- Spreads 1,400 W from a tubular heater into the floor of an aluminium pan, and carries the temperature guards. Runs at up to 220 °C.
- Datum: plate centre, in mm.
- Above: the pan's floor, flat over an oval of radius 55 about x ±18. It must not be pierced.
- Below: an 8 mm aluminium-sheathed heater, flattened on top. Its centreline loop is 124 x 88 with 33 corner radii.
- Two guards with two-hole flanges 0.8 thick, holes 24 apart along x, centred at (±26.5, 10), each held by M3 x 6 screws.
- One sensor with an M4 stud, 5 long, at (-48, 19).
- At the centre, a boss with a 7.8 spigot, 5 long, enters from below and pulls down with 45 N.
- Yearly need: 4,000.

The plate is brazed to an aluminium pan and an aluminium sheath, so it is the same kind of alloy, 3003. It is flat with plain holes: a laser cuts it from sheet, and it is drilled and tapped before the braze.

- The oval, 144 x 108 mm, stays 1 mm inside the pan's flat floor and holds the heater's whole loop. Its 13,050 mm² carry 1,400 W at about 11 W/cm².
- At 6 mm thick it spreads heat between the heater's runs. It also gives the M3 screws 5.2 mm of thread under their flanges, which helps since brazing leaves the metal soft.
- Four M3 threads and one M4 go right through. The pan's floor closes them above.
- A central 8 mm hole locates the boss with 0.2 mm of play for the filler.

CAD program (build123d, mm):

```python
"""Heater plate. Spreads the heat over the pan's floor, and carries the cut-offs and a sensor"""

from build123d import *

END = 18
PLATE_R, PLATE_T = 54, 6
SENSOR_AT = (-48, 19)
STUD_D = 4
DISCS = CUT_OUT_AT, FUSE_AT = (-26.5, 10), (26.5, 10)  # the two guards: a thermal cut-out and a thermal fuse
FLANGE_PITCH = 24
DISC_SCREWS = [(x + way * FLANGE_PITCH / 2, y) for x, y in DISCS for way in (-1, 1)]
PLATE_TAPS = [(STUD_D, SENSOR_AT), *((3, at) for at in DISC_SCREWS)]
SPIGOT_D = 8

with BuildPart() as part:
    with BuildSketch():
        SlotCenterToCenter(2 * END, 2 * PLATE_R)
        Circle(SPIGOT_D / 2, mode=Mode.SUBTRACT)
    extrude(amount=PLATE_T)
    for d, at in PLATE_TAPS:
        with Locations(at):
            Hole(d / 2)

result = part.part
```
